An operator locks a toggle clamp some hundreds of times a shift, often in gloves, and this is what the hand holds. Heights are from its lower end.
- It goes onto a steel tang, 14 mm wide and 6 mm thick, that reaches 63 mm up inside.
- Each edge of the tang has barbs 0.7 mm high at 35 and 45 mm, with their square shoulders facing down.
- The hand pushes forwards and pulls back with up to 180 N, centred about 48 mm up.
- It must stay on without glue or screws and not slip in an oily hand.
- Room: 30 mm from side to side, and 110 mm high.
- 0 to 60 °C, cutting oil; 20,000 a year.

With no glue or screws allowed, the grip has to hold by its own squeeze. I mould it in TPE, soft enough to stretch over the barbs and close behind their shoulders. It must be an oil-resistant grade, such as a polyether polyurethane: the common styrenic grades swell in cutting oil and would lose their squeeze. The pocket measures 14.4 × 5.8 mm at a chamfered mouth and narrows by 0.5 degrees a side to about 13.3 × 4.7 mm. The chamfer leads it onto the tang, and the narrowing tightens it as it goes down. The same taper lets the blade that forms the pocket draw out, and the pocket needs no undercut.

Outside, the body is 79 mm long and swells to a head 18.4 mm wide, which stops the hand sliding off the top. Four finger notches at 13.5 mm pitch and one heel notch, all 1.5 mm deep, give the hand ridges to hold against, and dimples on the flanks add hold when oily. Fingers are about 20 mm broad, and more in gloves, so they lie across the ridges and not one to a notch. A window passes through the head. All of these open sideways, so two mould halves parting on the middle plane release them.

The model, in CadQuery:

```python
"""Grip."""

from math import cos, pi, radians, sin
import cadquery as cq

TANG_TOP = 145
GRIP_Z = 82
GRIP_ROWS = [  # z, front, back, half width, fullness (2 is an ellipse)
    (0, -11.3, 11.2, 5.7, 3.8), (9, -11.5, 12, 6.4, 3.2), (18, -11.8, 13, 7.1, 2.7), (27, -12.3, 14, 7.8, 2.4),
    (36, -13.2, 15, 8.3, 2.2), (45, -15, 15.8, 8.7, 2.2), (52, -17.5, 16.4, 9, 2.2), (59.5, -19.4, 16.7, 9.2, 2.2)]
DOME_X, DOME_H, DOME_FULL = -9, 19.3, 1.8
NOTCH_DEPTH, NOTCH_Z, NOTCH_PITCH = 1.5, 17, 13.5  # NOTCH_Z: the lower edge of the first
NOTCHES = [(3, 10), (-2.3, 9.5), (-7.3, 8), (-10.4, 8)]  # how far back each finger notch reaches, and its height
HEEL_NOTCH_END, HEEL_NOTCH_Z, HEEL_NOTCH_H = -2.5, 8.5, 8
GATE_X = 16.5  # a small flat on the back of the head, where the gate is cut off
DIMPLE_D, DIMPLE_PITCH, DIMPLE_LEAN = 2.4, 7.75, 0.2
DIMPLE_COLUMNS = [(3.3, 34.5, 4), (7, 22.5, 6), (10.5, 18.5, 7), (14, 53.5, 2)]  # lowest x and z, count
WINDOW = [(-13, 65.5, 1.5), (6, 65.5, 2.5), (-2.5, 73.5, 8), (-9.5, 73.5, 4)]
WINDOW_DRAFT, DIMPLE_DEPTH = 1, 2.5  # the window runs right through the head
POCKET_W, POCKET_T, POCKET_CHAMFER, POCKET_DRAFT = 14.4, 5.8, 0.7, 0.5  # at its mouth; it narrows onto the tang


def outline(corners):
    """A sketch from corners (u, v, radius)."""
    points = [c[:2] for c in corners]
    sketch = cq.Sketch().polygon(points + points[:1])
    for u, v, radius in corners:
        sketch = sketch.reset().vertices(cq.selectors.NearestToPointSelector((u, v, 0))).fillet(radius)
    return sketch.reset()


def grip_skin(rows, inset=0):
    """The near half of a smooth body through the rows."""
    sections, steps = [], 16
    for z, front, back, half, full in rows:
        middle, long, wide = (front + back) / 2, (back - front) / 2 - inset, half - inset
        points = []
        for k in range(steps + 1):
            c, s = cos(k * pi / steps), abs(sin(k * pi / steps))
            reach = (abs(c) ** full + s**full) ** (-1 / full)
            points.append(cq.Vector(middle + long * c * reach, -wide * s * reach, z))
        ways = [cq.Vector(0, way * wide * pi / steps, 0) for way in (-1, 1)]
        curve = cq.Edge.makeSpline(points, tangents=ways, parameters=list(range(steps + 1)), scale=False)
        sections.append(cq.Wire.assembleEdges([curve, cq.Edge.makeLine(points[-1], points[0])]))
    return cq.Solid.makeLoft(sections)


def grip_half():
    top, front, back, wide, full = GRIP_ROWS[-1]
    arc = [(sin(radians(a)) ** (2 / DOME_FULL), cos(radians(a)) ** (2 / DOME_FULL)) for a in (18, 34, 48, 60, 70, 78, 85)]
    dome = [(top + DOME_H * s, DOME_X + (front - DOME_X) * c, DOME_X + (back - DOME_X) * c, wide * c, full) for s, c in arc]
    skin = grip_skin(GRIP_ROWS + dome)

    notches = cq.Workplane("XZ")
    for k, (end, height) in enumerate(NOTCHES):
        z = NOTCH_Z + k * NOTCH_PITCH + height / 2
        start = min(GRIP_ROWS, key=lambda row: abs(row[0] - z))[1]
        notches = notches.moveTo(start, z).ellipse(end - start, height / 2)
    heel = GRIP_ROWS[1][2]
    notches = (
        notches.moveTo(heel, HEEL_NOTCH_Z)
        .ellipse(heel - HEEL_NOTCH_END, HEEL_NOTCH_H / 2)
        .extrude(2 * wide, both=True)
        .cut(cq.Workplane(obj=grip_skin(GRIP_ROWS + dome[:4], NOTCH_DEPTH)))
    )

    gate = cq.Workplane("YZ", origin=(GATE_X, 0, 0)).rect(2 * TANG_TOP, 2 * TANG_TOP).extrude(wide)
    window = cq.Workplane("XZ").placeSketch(outline(WINDOW)).extrude(wide, taper=-WINDOW_DRAFT)
    half = cq.Workplane(obj=skin).cut(notches).cut(gate).cut(window)

    for x, z, count in DIMPLE_COLUMNS:
        for k in range(count):
            u, v = x + k * DIMPLE_LEAN, z + k * DIMPLE_PITCH
            ray = cq.Edge.makeLine(cq.Vector(u, -2 * wide, v), cq.Vector(u, -1, v))
            hit = min(ray.intersect(skin).Vertices(), key=lambda vertex: vertex.Y)
            dimple = cq.Workplane("XZ", origin=(u, hit.Y, v)).circle(DIMPLE_D / 2).extrude(DIMPLE_DEPTH, both=True)
            half = half.cut(dimple)
    return half


def grip_pocket():
    """Plain and drafted, with a chamfered mouth; its floor meets the top of the tang."""
    mouth = (
        cq.Workplane("XY")
        .rect(POCKET_W + 2 * POCKET_CHAMFER, POCKET_T + 2 * POCKET_CHAMFER)
        .extrude(2 * POCKET_CHAMFER, taper=45)
    )
    return cq.Workplane("XY").rect(POCKET_W, POCKET_T).extrude(TANG_TOP - GRIP_Z, taper=POCKET_DRAFT).union(mouth)


half, pocket = grip_half(), grip_pocket()
result = half.mirror("XZ", union=True).cut(pocket)
```
